This member carries the wall side of a removable bed deck, couples it to a fixed box and holds a folding leg. Datum: y = 0 at the box's peg, z = 0 at the deck's underside.

- The box's nose plate stands outside the part. An inward peg, 10 in diameter, sits at z = -17.5. The part slides on to it along y, must find it by itself and rest on it.
- An M8 screw passes from inside at y = 84, z = -17.5, into a nut in the nose.
- Deck bolts M5: 20 inboard of the nose plate, at y = 125, 265, 423, 581, 739 and 897.
- Leg: M8 pivot at y = 716 and a spring plunger with an 8.5 clinch seat at y = 786, both at z = -17.5. The leg's flat top bears from below at z = -35, centred on y = 770.
- Load: 800 N on the deck, as far out as y = 980.
- Damp van; 300 needed yearly.

Load beyond the leg decides the section: 800 N x 210 mm = 168 N·m. A channel folded from 3 mm aluminium 5052-H32 is 35 mm high, with a 33.5 mm top flange for the deck bolts and a 20 mm lower lip on the leg. With its rounded bends, its modulus is about 2,080 mm³, so it sees 81 MPa; the sheet bears about 160 MPa.

The web runs 0.5 mm inside the nose plate. Its tail is a fork, 20 mm wide at the mouth and narrowing to 12 mm, so it finds the 10 mm peg and stops on it. The coupling hole is 10.5 mm, which lets the M8 screw enter before everything is in line.

It is laser-cut, folded and powder-coated. The deck's nuts and the plunger are clinched into the sheet, so nothing has to be held from behind when the deck is bolted on.

The model, in CadQuery:

```python
"""Wall bearer. Here the peg is at y = 882 and the deck's underside at z = 395; x = 0 is midway between the box's sides."""

import cadquery as cq

THIN = 2
THICK = 3
PLAY = 0.5
PIVOT_HOLE = 8.3
M5_CLINCH = 6.4
M8_CLINCH = 10.5
PLUNGER_CLINCH = 8.5
DECK_L = 942
DECK_PITCH = 952
UNDER = 395
FLANGE_X = 290
FIX_X = 304
FINGERS = 6
FINGER_PITCH = 158
FINGER_W = 72
FINGER_YS = [DECK_L - FINGER_W / 2 - i * FINGER_PITCH for i in reversed(range(FINGERS))]
SLAT_YS = [y - FINGER_PITCH / 2 for y in FINGER_YS]
DECK_BOLT_YS = [55, *SLAT_YS[1:]]
BOX_X = 327
BAY_X = BOX_X - THICK
LEG_W = 68
SLEEVE_W = LEG_W + 2 * (PLAY + THIN)
BEARER_H = 35
BEARER_LIP = 20
BEARER_Y0 = 862
BEARER_Y1 = 1866
EAR_R = 14
PEG_Y, PEG_D, FORK_W, FORK_MOUTH, FORK_LEAD = BEARER_Y0 + 20, 10, 12, 20, 10  # the peg is the head of an M6 cap screw
BEARER_X, COUPLING_Y, PIVOT_Z = BAY_X - PLAY, DECK_PITCH + EAR_R, UNDER - BEARER_H / 2
FOLD_Y = 1652
PIVOT_Y = FOLD_Y - (SLEEVE_W + BEARER_H) / 2  # beside the leg, so that load holds it on its stop
LOCK_Y = PIVOT_Y + 70


def bearer():
    """Its tail forks loosely over the box's peg, which carries it until the M8 screw is in and keeps the coupling from folding."""
    web, top, bottom = BEARER_X - THICK, UNDER - THICK, UNDER - BEARER_H
    lip = BEARER_X - BEARER_LIP
    bend = 2 * THICK  # outside radius, bent at one thickness inside
    channel = (
        cq.Workplane("XZ", origin=(0, BEARER_Y1, 0))
        .moveTo(FLANGE_X, UNDER)
        .lineTo(BEARER_X - bend, UNDER)
        .tangentArcPoint((BEARER_X, UNDER - bend), relative=False)
        .lineTo(BEARER_X, bottom + bend)
        .tangentArcPoint((BEARER_X - bend, bottom), relative=False)
        .lineTo(lip, bottom)
        .lineTo(lip, bottom + THICK)
        .lineTo(web - THICK, bottom + THICK)
        .tangentArcPoint((web, bottom + bend), relative=False)
        .lineTo(web, top - THICK)
        .tangentArcPoint((web - THICK, top), relative=False)
        .lineTo(FLANGE_X, top)
        .close()
        .extrude(BEARER_Y1 - BEARER_Y0)
    )

    slot = (
        cq.Workplane("YZ", origin=(web, BEARER_Y0, PIVOT_Z))
        .slot2D(2 * (PEG_Y - BEARER_Y0) + PEG_D, FORK_W)
        .extrude(THICK)
    )
    mouth = (
        cq.Workplane("YZ", origin=(web, BEARER_Y0, PIVOT_Z))
        .polyline([(0, -FORK_MOUTH / 2), (FORK_LEAD, -FORK_W / 2), (FORK_LEAD, FORK_W / 2), (0, FORK_MOUTH / 2)])
        .close()
        .extrude(THICK)
    )
    channel = channel.cut(slot).cut(mouth)

    channel = (
        channel.copyWorkplane(cq.Workplane("XY", origin=(0, 0, UNDER)))
        .pushPoints([(FIX_X, DECK_PITCH + y) for y in DECK_BOLT_YS])
        .hole(M5_CLINCH, THICK)
    )
    for y, d in ((COUPLING_Y, M8_CLINCH), (PIVOT_Y, PIVOT_HOLE), (LOCK_Y, PLUNGER_CLINCH)):
        channel = (
            channel.copyWorkplane(cq.Workplane("YZ", origin=(BEARER_X, 0, 0)))
            .pushPoints([(y, PIVOT_Z)])
            .hole(d, THICK)
        )
    return channel


result = bearer().mirror("YZ")
```
